One pin must carry two swinging links at a robot's elbow without play and clamp their bearings' inner rings and spacers, all of 17 mm bore, into one stiff stack. The datum is the aluminium elbow block's face: below it lie a 17 mm fitting bore 27 mm deep and an M14 × 1.5 thread down to 51 mm; above it the stack is 81 mm high and ends in a sealed bearing whose inner ring is 21.2 mm across, sunk 2 mm deep in a 26 mm hole. The links' pull bends the pin with up to 93 Nm at the block's face, and 80 pins are needed yearly.

With 93 Nm at the block's face, a 17 mm shank sees 93,000 / 482 = 193 MPa, which suits tempered 42CrMo4. It is turned from bar, and the shank is ground to 16.99 mm so that the rings sit without play.

The shank is 107 mm long: 81 mm of stack and 26 mm down in the block's bore. The bore takes the bending, so the M14 thread below it only pulls. Behind a relief 19 mm of thread engage, enough for aluminium. At 40 Nm it clamps with about 40 / (0.2 × 0.014) = 14 kN.

The head starts with a step 20.5 mm across and 1 mm high, which presses on the inner ring alone and keeps the 24 mm flange above it off the seal. The flange passes into the 26 mm hole with 1 mm all round. A 14 mm boss on top gives depth for the 8 mm hexagon socket.

The part in build123d (millimetres):

```python
"""Crank bolt."""

from build123d import *

TUBE_Z = 135
ROD_Z = 183
LEAD = 0.5  # lead-in chamfer
SLIP = 0.01
ELBOW_FLAT = 32
ROD_BEARING = (10, 19, 5, 12.9)
ELBOW_BEARING = (17, 26, 5, 19.9)
CRANK_BEARING = (17, 30, 7, 21.2)
PAIR = ROD_BEARING[2]  # half the width of a pair of bearings
SOCKETS = {ROD_BEARING[0]: (6, 4), ELBOW_BEARING[0]: (8, 6)}  # by a bolt's shank: key, deep
ELBOW_SCREW = 14
ELBOW_PITCH = 1.5
ELBOW_PILOT = 26
ELBOW_THREAD = 22
CRANK_Z = 220
CRANK_T = 30
CRANK_BOSS = 12
CRANK_LIP_T = 2
CRANK_MOUTH = 3.5
ELBOW_SEAT_Z = TUBE_Z + ELBOW_FLAT
CRANK_FLOOR, CRANK_NEAR = CRANK_T - CRANK_LIP_T, CRANK_MOUTH - CRANK_BOSS  # the outer faces of the crank's two bearings
CRANK_TOP_Z = CRANK_Z + CRANK_FLOOR
ELBOW_SPACER = (17.1, 19.8, ROD_Z - PAIR - ELBOW_SEAT_Z)
CRANK_SLEEVE = (25, CRANK_BEARING[1] - 0.1, CRANK_FLOOR - CRANK_NEAR - 2 * CRANK_BEARING[2])  # between the outer rings
CRANK_SPACER = (ELBOW_SPACER[0], 20.5, CRANK_SLEEVE[2])  # between the inner rings; the two are ground to length as a pair
ELBOW_TIP = (ELBOW_SCREW, ELBOW_PITCH, ELBOW_THREAD)
CRANK_BOLT = ([(CRANK_SPACER[1], 1), (24, 3), (14, 4)], (ELBOW_BEARING[0], CRANK_TOP_Z - ELBOW_SEAT_Z + ELBOW_PILOT), ELBOW_TIP)


def facing(origin, normal, x_dir=(1, 0, 0)):
    return Plane(origin, x_dir, normal)


def top(z):
    return facing((0, 0, z), (0, 0, 1))


def half_section(profile):
    """Points (radius, z) as a face to revolve about z."""
    with BuildSketch(Plane.XZ) as shape:
        with BuildLine():
            Polyline(profile, close=True)
        make_face()
    return shape.sketch


def lead_in(radius, z, way):
    """The two points of the chamfer at a shaft's end; way is 1 for the upper end, -1 for the lower."""
    return [(radius, z - way * LEAD), (radius - LEAD, z)][::way]


def threaded_end(size, pitch, tip, shoulder):
    """The profile of a thread that points down, with its chamfer and its relief under the shoulder."""
    root, relief = size / 2 - 0.8 * pitch, 2 * pitch
    return [(0, tip), (root, tip), (size / 2, tip + 0.8 * pitch), (size / 2, shoulder - relief), (root, shoulder - relief), (root, shoulder)]


def bolt_profile(head, shank, thread):
    """z = 0 is the face that bears on the inner ring."""
    radius, tip = (shank[0] - SLIP) / 2, -shank[1] - thread[2]
    if thread[0] < shank[0]:
        points = [*threaded_end(*thread[:2], tip, -shank[1]), *lead_in(radius, -shank[1], -1), (radius, 0)]
    else:
        points = [(0, tip), (radius - 0.8 * thread[1], tip), (radius, tip + 0.8 * thread[1]), (radius, 0)]
    z = 0
    for across, high in head:
        points += [(across / 2, z), (across / 2, z := z + high)]
    return points[:-1] + [*lead_in(head[-1][0] / 2, z, 1), (0, z)]


def socket_pilot(key, deep):
    return key + 0.1, deep + 1


def fit_bolt(head, shank, thread):
    profile, (key, deep) = bolt_profile(head, shank, thread), SOCKETS[shank[0]]
    pilot = socket_pilot(key, deep)
    with BuildPart() as part:
        revolve(half_section(profile))
        with Locations(top(profile[-1][1])):
            Hole(pilot[0] / 2, pilot[1])
        with BuildSketch(top(profile[-1][1])):
            RegularPolygon(key / 2, 6, major_radius=False)
        extrude(amount=-deep, mode=Mode.SUBTRACT)
    return part.part


result = fit_bolt(*CRANK_BOLT)
```
